The front door of our pipetting workstation needs a clear pane. The door swings up about its top edge, and its handle is mounted on this pane.

The cast door frame has a rebate that is open to the front: 766 mm wide, 514 mm high, 6 mm deep, with 16 mm corner radii. Behind it the frame's opening is 756 x 504 mm, on the same centre.

The handle has two posts, 248 mm to each side of the middle and 45 mm above the rebate's lower edge. Each post's screw passes through the pane in a steel sleeve of 8 mm outside diameter, cut to the pane's thickness, between washers of 15 mm. The handle's bar runs 26 mm in front of the rebate's floor. People lean on it with up to 150 N, in the worst case at one post.

It is wiped with 70% ethanol in rooms at 15 to 35 °C. We build 200 machines a year, with one door each.

This pane is a window and also the handle's mount, so it must be tough round its holes. I choose polycarbonate, routed from 5 mm sheet; acrylic would crack there more easily.

In the 6 mm rebate the pane lies 1 mm below the frame's front. It measures 765 x 513 mm with 15.5 mm radii, 0.5 mm clear all round. Over the 20 K from 15 to 35 °C it grows by 0.765 m x 0.07 mm/m K x 20 K = 1.07 mm in width. It is to be bonded at about 20 °C; from there to 35 °C it grows by 0.80 mm, and there is 1 mm in all. Its border rests 4.5 mm wide on the rebate's floor, where it is bonded.

The two holes are 8.5 mm wide, a quarter of a millimetre clear of the sleeves on each side. The sleeves therefore take the screws' clamping force. Polycarbonate would creep under it, and lasting stress together with ethanol invites cracks.

A person leaning at one post puts 150 N x 21 mm = 3.15 N m into the pane's front face. How the sheet bears that round the washers is to be tested.

CAD program (CadQuery, mm):

```python
"""Door pane, in the machine's coordinates: its front faces -Y, the rebate's floor is at y = -358 and the rebate's lower edge at z = 87."""

import cadquery as cq

DOOR_X = 395
DOOR_Z = (75, 613)
DOOR_R = 28
DOOR_RIM = 14
GLASS_Y = (-363, -358)
HANDLE_Z = 132
POST_X = 248

inset = DOOR_RIM - 1.5

pane = (
    cq.Workplane("XZ", origin=(0, GLASS_Y[0], sum(DOOR_Z) / 2))
    .rect(2 * (DOOR_X - inset), DOOR_Z[1] - DOOR_Z[0] - 2 * inset)
    .extrude(GLASS_Y[0] - GLASS_Y[1])
    .edges("|Y")
    .fillet(DOOR_R - inset)
    .faces("<Y")
    .workplane(origin=(0, GLASS_Y[0], HANDLE_Z))
    .pushPoints([(-POST_X, 0), (POST_X, 0)])
    .hole(8.5)  # spacers in them bear the screws' preload
)

result = pane
```
